An infrared distance sensor looks through the robot's black polycarbonate front panel, which is clear to infrared, to find stairs. Light thrown back by the panel must not get from its emitter to its receiver, and the sensor needs a firm seat. Design the piece between the two.

The sensor's axis meets the panel's inner face 56 mm left of the middle, as seen facing the robot, and 300 above the floor. It points 20 degrees outward to the left and 28 degrees down. The sensor's back lies 27 mm behind that point, along the axis. Its flange is 44 x 12 x 2, with 3.4 mm holes 34 apart; its body is 24 x 12 and ends 13 from the back. Two 7 mm lenses sit 12 apart, one above the other. The panel's inner face has a radius of about 222 mm round the robot's upright axis and leans back 4 degrees. The wall behind the panel has a window 24 wide and 43 high. 2,000 a year.

Stray light decides the shape: each lens gets a tunnel of its own, closed all the way to the panel. I mould the hood in polycarbonate, like the panel, but coloured with carbon black, which stops infrared; the panel's own black lets it through. I bond the hood on all round.

The pocket is 26 x 14 mm, 1 mm clear of the sensor's body on every side, in walls of 1.6. A 1.2 mm baffle parts it, starting 0.6 mm in front of the sensor's face. The front end is cut to the panel's curve, less 0.1 mm for the bond, so wall and baffle both meet it in spite of the slanted axis.

At the sensor's end the baffle alone would not part the tunnels: they would join through the 1 mm gaps on both sides of its body and the 0.6 mm before its face, and stray light would get round the baffle. So a 1 mm gasket of soft black foam, opaque to infrared, 26 x 14 with two 8 mm holes 12 apart, is stuck on the face before the sensor goes in. It fills the pocket from wall to wall, and the baffle presses it to 0.6 mm between the lenses.

Behind, two ears 9 mm deep take 2.9 mm tapping screws through the sensor's flange. Everything is drawn along the sensor's axis with 0.6 degrees of draft, so one core forms both tunnels and no slide is needed.

The model, in build123d:

```python
"""Cliff hood left.

The origin of the finished piece is the middle of the sensor's back; the sensor looks along -z, and +x is its upper side.
The skirt, the cover that the panel is let into, is first built where it stands: the floor is z = 0 and the front is -y.
"""

import math
from functools import cache
from build123d import *

SKIRT_ROWS = [(70, 257, 274, 284, 2.8, 3.6), (104, 255, 272, 282, 2.8, 3.6), (170, 242, 253, 270, 2.6, 3.15), (248, 230, 231, 257, 2.3, 2.65),
              (300, 226, 224, 251, 2.1, 2.45), (345, 224, 222, 248, 2.0, 2.35), (390, 222, 220, 245, 2.0, 2.3)]
SKIRT_INLAY = 2
BOND = 0.1
BOSS_DRAFT = 0.6
UP = (0, 0, 1)
DOWN = (0, 0, -1)
RIGHT = (1, 0, 0)
FRONT = (0, -1, 0)


def pair(*points):
    """Each point on the right, then its twin on the left."""
    return [(s * p[0], *p[1:]) for p in points for s in (1, -1)]


def polar(r, degrees, centre=(0, 0)):
    return (centre[0] + r * math.cos(math.radians(degrees)), centre[1] + r * math.sin(math.radians(degrees)))


def tan(degrees):
    return math.tan(math.radians(degrees))


CLIFF_PITCH = 34
CLIFF_EYE, CLIFF_YAW, CLIFF_TILT, CLIFF_SETBACK = (56, 300), 20, 28, 27  # where its axis meets the panel, and how far behind that its back lies
CLIFF_BODY, CLIFF_FLANGE = (24, 12, 13), 2
HOOD_ROOM, HOOD_WALL, HOOD_BAFFLE, HOOD_BOSS, HOOD_PILOT = (26, 14), 1.6, 1.2, (6.4, 9), 2.4
HOOD_GASKET = 0.6  # the baffle presses the 1 mm foam gasket on the sensor's face to this


def outline(plane, corners, r=0):
    """A polygon on the plane. A third number at a corner, or r, rounds it."""
    with BuildSketch() as s:
        area = sum(a[0] * b[1] - a[1] * b[0] for a, b in zip(corners, [*corners[1:], corners[0]]))
        Polygon(*[c[:2] for c in (corners if area > 0 else corners[::-1])], align=None)
        for c in corners:
            if radius := (c[2] if len(c) > 2 else r):
                fillet(s.vertices().sort_by_distance((c[0], c[1], 0))[0], radius)
    return plane * s.sketch.face()


def window(plane, u0, u1, v0, v1, r=0):
    return outline(plane, [(u0, v0), (u1, v0), (u1, v1), (u0, v1)], r)


def reach(turn, half, front, rear, full_front, full_rear, crown=0):
    """How far a section lies from the axis at that bearing."""
    c, s = abs(math.cos(turn)), math.sin(turn)
    long, full = (front, full_front) if s < 0 else (rear, full_rear)
    far = lambda n: ((c / half) ** n + (abs(s) / long) ** n) ** (-1 / n)
    return (1 - crown) * far(full) + crown * far(2)


def row_at(rows, z):
    """The row at any height, on curves that pass through the given rows and never overshoot them."""
    k = min(max(sum(r[0] <= z for r in rows) - 1, 0), len(rows) - 2)
    h = rows[k + 1][0] - rows[k][0]
    t, out = (z - rows[k][0]) / h, []
    for i in range(1, 6):
        if rows[0][i] is None:
            out.append(None)
            continue
        rates = [(b[i] - a[i]) / (b[0] - a[0]) for a, b in zip(rows, rows[1:])]
        p, q = [rates[0], *(2 * u * v / (u + v) if u * v > 0 else 0 for u, v in zip(rates, rates[1:])), rates[-1]][k:k + 2]
        out.append((1 + 2 * t) * (1 - t) ** 2 * rows[k][i] + t * (1 - t) ** 2 * h * p + t * t * (3 - 2 * t) * rows[k + 1][i] + t * t * (t - 1) * h * q)
    return out


@cache
def skirt_plan(z):
    return tuple(row_at(SKIRT_ROWS, z))


def on_skin(plan, turn, z):
    """The point of a skin at that bearing and height, and its outward normal."""
    point = lambda t, h: Vector(*polar(reach(t, *plan(h)), math.degrees(t)), h)
    return point(turn, z), (point(turn + 1e-3, z) - point(turn - 1e-3, z)).cross(point(turn, z + 2) - point(turn, z - 2)).normalized()


def ring(plan, z, depth=0):
    """The level section that lies depth under the skin; its points crowd toward the corners."""
    points = []
    for k in range(56):
        t = (21 + k) * math.pi / 28
        p, n = on_skin(plan, t + 0.1 * math.sin(4 * t), z)
        points.append(p - Vector(n.X, n.Y, 0) * (depth / (1 - n.Z ** 2)))
    return Face(Wire([Edge.make_spline(points, periodic=True, parameters=list(range(57)))]))


def lofted(plan, heights, depth):
    with BuildPart() as p:
        loft([ring(plan, z, depth) for z in heights])
    return p.part


@cache
def skirt_skin(depth):
    return lofted(skirt_plan, range(70, 391, 20), depth)


def skin_at(solid, point, way):
    """Where a line from the point, going that way, leaves the solid."""
    return max((p for p, _ in solid.find_intersection_points(Axis(point, way))), key=lambda p: p.dot(Vector(way)))


def cliff_place(side):
    """Where a front cliff sensor sits: it looks against z, and its lenses lie one above the other."""
    look = Vector(*polar(1, side * CLIFF_YAW - 90), -tan(CLIFF_TILT)).normalized()
    eye = skin_at(skirt_skin(SKIRT_INLAY), (side * CLIFF_EYE[0], 0, CLIFF_EYE[1]), FRONT)
    return Location(Plane(eye - look * CLIFF_SETBACK, look.cross(Vector(UP)).cross(look), -look))


def hood_skin(depth):
    """The skirt's skin, seen from the right sensor."""
    return cliff_place(1).inverse() * skirt_skin(depth)


HOOD_SEAT = Plane((0, 0, -CLIFF_FLANGE), RIGHT, DOWN)


@cache
def hood_room():
    """The sensor's pocket, which a baffle parts into two tunnels, and the holes of its screws."""
    long, wide = (v / 2 for v in HOOD_ROOM)
    with BuildPart() as p:
        extrude(window(HOOD_SEAT, -long, long, -wide, wide, 1), 45, taper=BOSS_DRAFT)
        extrude(window(HOOD_SEAT.offset(CLIFF_BODY[2] - CLIFF_FLANGE + HOOD_GASKET), -HOOD_BAFFLE / 2, HOOD_BAFFLE / 2, -wide, wide), 40, taper=-BOSS_DRAFT, mode=Mode.SUBTRACT)
        with BuildSketch(HOOD_SEAT), Locations(*CLIFF_HOLES):
            Circle(HOOD_PILOT / 2)
        extrude(amount=HOOD_BOSS[1], taper=BOSS_DRAFT)
    return p.part


@cache
def make_cliff_hood_right():
    """Opaque black. It carries the sensor, and gives emitter and receiver a tunnel each, bonded all round to the panel."""
    (long, wide), (boss, deep) = (v / 2 + HOOD_WALL for v in HOOD_ROOM), HOOD_BOSS
    with BuildPart() as p:
        extrude(window(HOOD_SEAT, -long, long, -wide, wide, 1 + HOOD_WALL), 44, taper=BOSS_DRAFT)
        with BuildSketch(HOOD_SEAT):
            SlotCenterToCenter(CLIFF_PITCH, boss)
        extrude(amount=deep, taper=BOSS_DRAFT)
        add(hood_room(), mode=Mode.SUBTRACT)
        add(hood_skin(SKIRT_INLAY + BOND), mode=Mode.INTERSECT)
    return p.part


CLIFF_HOLES = pair((CLIFF_PITCH / 2, 0))
piece = make_cliff_hood_right()
plane = Plane.XZ

with BuildPart() as p:
    add(mirror(piece, about=plane, mode=Mode.PRIVATE))

result = p.part
```
